- Closes the top of a rackmount switch 444 wide, 235 deep and 44 high, and keeps two slide-in supplies from lifting.
- Datum: the case's outer front left corner, heights from its underside, mm.
- It rests at height 43.2 on 10 wide flanges along both sides and on parts of the rear; nothing may stand above 44.
- The case's front flange, 0.8 thick with its top at 44, ends at y 16.5. At x 82-150 and 203-340 it steps down to 43.2 and runs on to y 22.
- M3 threads at x 5.5 and 438.5, y 22, 125, 229.5; also at x 91.3 and 216.5, y 229.5. Their countersunk screws have undercut heads, 5 across and 0.7 high.
- Supplies, tops at 40.8, centred at x 48.8 and 133.8, slide in from the rear to y 50. They may rise 1 mm at most.
- An air hood at x 286-406 reaches height 43.0.
- Indoor air; 8,000 a year.

The space above the case's flanges is 0.8 mm, so that is the sheet: galvanised DX51D, powder-coated. A turret punch press forms the ribs and countersinks, and a press brake the steps; 8,000 a year are too few to pay for a progressive die of this size.

The supplies' tops lie 2.4 mm below the lid. Four ribs, two over each bay, are sunk 1.8 mm and leave 0.6 mm of play. They run from y 33 to 220, are 8 mm wide, and have 45° walls so the sheet draws without tearing. They also stiffen the panel over the open bays.

At the front there are no threads in the flange to hold the edge down. Three tongues, beside and between the ledges, step down 1.1 mm and reach 5 mm under the flange, with 0.3 mm of play. The lid is laid down behind the flange and slid forward. Eight countersunk screws hold the sides and rear. Their seats are 0.55 mm deep, which leaves some straight edge in the sheet and keeps the heads flush.

The model, in FreeCAD:

```python
"""Lid. x and y run from the case's front left corner; z = 0 is the sheet's underside, at height 43.2."""

import FreeCAD as App
import Part
from FreeCAD import Vector
from math import radians, tan

W = 444
D = 235
T, BEND_R = 0.8, 0.65  # all steel sheet is galvanised, also under the paint
LIP = 16.5
SEAM = 0.5
SINK_DEPTH = 0.55  # of the countersinks for screws
LID_HEAD = 5
BAY_PITCH = 85
GUIDE_X = [6.3 + i * BAY_PITCH for i in range(3)]
BAY_X = [x + BAY_PITCH / 2 for x in GUIDE_X[:2]]
LID_INSET, LID_EDGE = 0.5, 5.5
LID_SCREWS = [(x, y) for x in (LID_EDGE, W - LID_EDGE) for y in (22, 125, D - LID_EDGE)] + [(x, D - LID_EDGE) for x in (GUIDE_X[1], 216.5)]
RIB_X = [x + s * 17.5 for x in BAY_X for s in (-1, 1)]
RIB_Y, RIB_W, RIB_H = (33, 220), 8, 1.8
TONGUES = [(11, 81), (151, 202), (341, 433)]
TONGUE_ROOT, TONGUE_TIP, JOGGLE, JOGGLE_ANGLE, NOTCH = LIP + 3, LIP - 5, T + 0.3, 20, 1


def block(x, y, z):
    """A box between two values on each axis."""
    size = [abs(b - a) for a, b in (x, y, z)]
    return Part.makeBox(*size, Vector(min(x), min(y), min(z)))


def tongue(x0, x1):
    """A joggled strip of sheet, with rounded bends."""
    ramp = JOGGLE / tan(radians(JOGGLE_ANGLE))
    miter = T / 2 * tan(radians(JOGGLE_ANGLE / 2))
    outline = [
        (TONGUE_ROOT + NOTCH, T),
        (TONGUE_ROOT - miter, T),
        (TONGUE_ROOT - ramp - miter, T - JOGGLE),
        (TONGUE_TIP, T - JOGGLE),
        (TONGUE_TIP, -JOGGLE),
        (TONGUE_ROOT - ramp + miter, -JOGGLE),
        (TONGUE_ROOT + miter, 0),
        (TONGUE_ROOT + NOTCH, 0),
    ]
    points = [Vector(x0, y, z) for y, z in outline]
    strip = Part.Face(Part.makePolygon(points + points[:1])).extrude(Vector(x1 - x0, 0, 0))
    for i, radius in ((1, BEND_R + T), (2, BEND_R), (5, BEND_R + T), (6, BEND_R)):
        corner = Vector((x0 + x1) / 2, *outline[i])
        edge = min(strip.Edges, key=lambda e: e.CenterOfMass.distanceToPoint(corner))
        strip = strip.makeFillet(radius, [edge])
    return strip


def ribs(z):
    """The tapered slots of all ribs, down from a height."""
    top, bottom = RIB_W / 2, RIB_W / 2 - RIB_H  # half widths, for flanks at 45 degrees
    y0, y1 = RIB_Y[0] + RIB_W / 2, RIB_Y[1] - RIB_W / 2
    slots = []
    for x in RIB_X:
        points = [
            Vector(x - top, y0, z),
            Vector(x + top, y0, z),
            Vector(x + bottom, y0, z - RIB_H),
            Vector(x - bottom, y0, z - RIB_H),
        ]
        middle = Part.Face(Part.makePolygon(points + points[:1])).extrude(Vector(0, y1 - y0, 0))
        back = Part.makeCone(bottom, top, RIB_H, Vector(x, y1, z - RIB_H), Vector(0, 0, 1), 180)
        front = back.rotated(Vector(x, sum(RIB_Y) / 2, 0), Vector(0, 0, 1), 180)
        slots.append(middle.fuse([back, front]).removeSplitter())
    return slots


lid = block((LID_INSET, W - LID_INSET), (LIP + SEAM, D), (0, T))
for x0, x1 in TONGUES:  # they step down under the front flange
    lid = lid.cut(block((x0 - NOTCH, x1 + NOTCH), (LIP, TONGUE_ROOT + NOTCH), (0, T)))
    lid = lid.fuse(tongue(x0, x1)).removeSplitter()

lid = lid.fuse(ribs(0)).cut(ribs(T))  # sunk ribs, which guide the supplies from above

for x, y in LID_SCREWS:
    hole_r = LID_HEAD / 2 - SINK_DEPTH
    lid = lid.cut(Part.makeCylinder(hole_r, T, Vector(x, y, 0)))
    lid = lid.cut(Part.makeCone(hole_r, LID_HEAD / 2, SINK_DEPTH, Vector(x, y, T - SINK_DEPTH)))

result = lid.removeSplitter()
Part.show(result)
```
